Dust and small chips in a slide's U-shaped rail must be pushed ahead of the carriage, away from its balls. Design the soft seal for one end of the carriage. All sizes are from the screw axis.

- Rail: channel 62 mm wide, floor 21 mm below, top edge 2 mm below. Each wall has two ball grooves, centred 30 mm to the side, 6.5 and 14.5 below, about 5 mm round. In the root of each groove runs a slot, 1.6 mm wide, that reaches 33.8 to the side. The floor has twelve bolt recesses, 11 mm across, with the screw heads 0.5 mm deep in them.
- A steel plate, 1.21 mm thick, carries the seal. It stays 2.2 mm clear of channel walls and floor, ends 12.1 mm above, and has an 18 mm hole for the screw.
- Plate and carriage end are 0.9 mm apart.
- Two 9 mm post heads bridge that gap, 23.5 to each side and 6 above.
- The 15 mm ball screw turns at up to 3,000 rpm. Its ball groove is 1.25 mm deep, and its nut, inside the carriage, has wipers of its own.
- Speed 0.5 m/s, greased, low drag. 1,000 a year.

The seal must follow grooves, walls and floor in one line, so it is moulded. Nitrile stands the grease. It is bonded to the steel plate in the mould, so that the plate holds the thin lip in place.

A 0.9 mm sheet fills the gap behind the plate. From its edge a lip leans outward, away from the carriage, so that it scrapes dirt ahead of it. It starts 1.4 mm from the rail and ends 0.3 mm beyond the rail's surface, so it bends by that much. The tip is only 0.6 mm thick, which keeps the drag low. In the grooves the lip swells into round noses of the same fit.

Round noses alone do not close the slots in the grooves' roots. They reach 32.8 mm to the side and the slots 33.8, so four openings of 1.6 by 1 mm would let dirt in to the balls. Each nose therefore has a tongue, 2 mm wide and 0.6 mm thick, that reaches 34.1 mm to the side. It presses on the slot's root by 0.3 mm and on each of its sides by 0.2 mm.

The lip stops at the rail's top edge, where there is nothing left to wipe. It cannot clear the bolt recesses in the floor; dirt stays in them, 4 mm or more below the balls.

On the turning screw a touching lip would heat and wear. The bore is 15.4 mm and leaves a 0.2 mm gap instead, but 1.45 mm over the screw's ball groove. Dirt can pass there, and the nut's own wipers must stop it. Holes of 9.4 mm clear the post heads, so the plate seats on steel.

The model, in build123d:

```python
"""Wiper. X = Y = 0 is the screw's axis, Y points up, and Z = 0 lies on the carriage's end."""

from build123d import *

RAIL_H = 30
CHANNEL_W = 62
FLOOR_T = 11
BALL_D, ROW_Y, ROWS_Z = 5, 30, (17.5, 25.5)
AXIS_Z = 32  # the screw's height; this, RAIL_H, FLOOR_T and ROWS_Z count from the rail's underside
SCREW_D = 15
POST_Y = 23.5
POST_Z = 6
POST_HEAD_D = 9
WIPER_T, WIPER_PLATE_T, WIPER_TOP, PLATE_GAP = 0.9, 1.21, 13, 2.2  # nitrile, bonded to the back of a steel plate
LIP_ROOT, LIP_TIP, LIP_PRESS = 1.4, 0.6, 0.3  # the lip leans outward from its root, so far from the rail, and bends on it
RELIEF_W, RELIEF = 1.6, 3.8  # the slot in each groove's root: width, and reach from the groove's centre
TONGUE_W, TONGUE_L = RELIEF_W + 0.4, RELIEF + LIP_PRESS  # closes that slot; its length counts from the groove's centre too
WIPER_BORE = SCREW_D + 0.4  # a gap seal on the screw; the nut has wipers of its own
SIDES = (-1, 1)
UP = (Align.CENTER, Align.CENTER, Align.MIN)
POSTS = [(s * POST_Y, POST_Z) for s in SIDES]
ROWS = [(s, z - AXIS_Z) for s in SIDES for z in ROWS_Z]


def wiper_outline(gap, top=WIPER_TOP):
    """Follows the walls and floor of the rail's channel at that gap."""
    bottom = FLOOR_T + gap - AXIS_Z
    with BuildSketch() as outline:
        with Locations((0, (top + bottom) / 2)):
            RectangleRounded(CHANNEL_W - 2 * gap, top - bottom, 1)
    return outline.sketch


def wiper_layer(start, end, top):
    """A layer that fills channel and tracks, from one (gap to the rail, Z) to another."""
    (gap, z), (end_gap, end_z) = start, end
    with BuildPart() as layer:
        loft([Plane.XY.offset(z) * wiper_outline(gap, top), Plane.XY.offset(end_z) * wiper_outline(end_gap, top)], ruled=True)
        with Locations(*[(s * ROW_Y, y, z) for s, y in ROWS]):
            if gap == end_gap:
                Cylinder(BALL_D / 2 - gap, end_z - z, align=UP)
            else:
                Cone(BALL_D / 2 - gap, BALL_D / 2 - end_gap, end_z - z, align=UP)
    return layer.part


def lip_back():
    """What lies within the lip's back, which slopes from its root to the rail."""
    return wiper_layer((LIP_ROOT, 0), (-LIP_PRESS, WIPER_T + WIPER_PLATE_T - LIP_TIP), 0)


front = WIPER_T + WIPER_PLATE_T
with BuildPart() as wiper:
    add(lip_back())
    add(wiper_layer((-LIP_PRESS, front - LIP_TIP), (-LIP_PRESS, front), 0))
    with Locations(*[(s * (ROW_Y + TONGUE_L / 2), y, front - LIP_TIP) for s, y in ROWS]):  # the noses' tongues
        Box(TONGUE_L, TONGUE_W, LIP_TIP, align=UP)
    add(wiper_layer((PLATE_GAP - 0.2, WIPER_T), (LIP_TIP - LIP_PRESS, front), 2), mode=Mode.SUBTRACT)
    split(bisect_by=Plane.XZ.offset(AXIS_Z - RAIL_H))
    extrude(wiper_outline(LIP_ROOT), amount=WIPER_T)
    Hole(WIPER_BORE / 2)
    with Locations(*POSTS):
        Hole(POST_HEAD_D / 2 + 0.2)

result = wiper.part
```
